When our drone travels, each rotor's two folded blades lie back along their arm and must not flap or scratch. I need a holder that ties them to the arm, put on and taken off by hand.

Take the arm's axis as datum. The arm is a 30 mm tube. The blades lie side by side, centred 83 mm above the axis, with pivots 20 mm to either side; near the tips they are 25 to 34 mm wide, under 3 mm thick and slightly twisted.

In flight the holders stay aboard: three share one upright post, 8 mm in diameter and 40 mm long, and must grip it through vibration. Equipment below and a strap above leave them only the height from 12 to 38 mm up the post. They see sun, damp and dust. Each aircraft has six, so 900 a year.

Soft closed-cell foam can't mark a blade and grips by its own spring, so the holder needs no fastener. A flat shape cut from 8 mm strip on a steel-rule die suits 900 a year, and three stacked take 24 mm of the 26 mm free on the post.

The lower end is a 29 mm bore with a 24 mm mouth: it snaps over the 30 mm tube and stays slightly squeezed. A slot of 80 x 8.2 mm, centred 83 mm above the bore, slides over both tips and leaves height for their twist. About 9 mm of foam remains round its ends and top.

For stowing, a 7 mm slit runs up from the bore and pinches the 8 mm post. A window between slit and blade slot takes out foam that does no work.

The model, in CadQuery:

```python
"""Blade holder, drawn lying flat: the arm's axis is z, and +y is up from it."""

import cadquery as cq

POST_D = 8
TUBE_D = 30
HOLDER = [(-24, -12), (24, -12), (49, 68), (49, 96), (-49, 96), (-49, 68)]  # foam holder for a rotor's folded blades
HOLDER_T = 8
HOLDER_SLOT = (80, 8.2)
HOLDER_SLOT_Z = 83
HOLDER_STOW = 28


def figure(points, r):
    """A plate with a closed outline through the points, with its corners rounded."""
    return cq.Workplane("XY").polyline(points).close().extrude(HOLDER_T).edges("|Z").fillet(r)


tube = cq.Workplane("XY").circle(TUBE_D / 2 - 0.5).extrude(HOLDER_T)
mouth = cq.Workplane("XY").center(0, -TUBE_D / 2).rect(24, TUBE_D).extrude(HOLDER_T)
post = (
    cq.Workplane("XY")
    .center(0, HOLDER_STOW / 2 + 1)
    .slot2D(HOLDER_STOW + 2 + POST_D - 1, POST_D - 1, 90)
    .extrude(HOLDER_T)
)
blades = cq.Workplane("XY").center(0, HOLDER_SLOT_Z).slot2D(*HOLDER_SLOT).extrude(HOLDER_T)
window = figure([(-14, 43), (14, 43), (29, 70), (-29, 70)], 5)

holder = figure(HOLDER, 6).cut(tube).cut(mouth).cut(post).cut(blades).cut(window)

result = holder
```
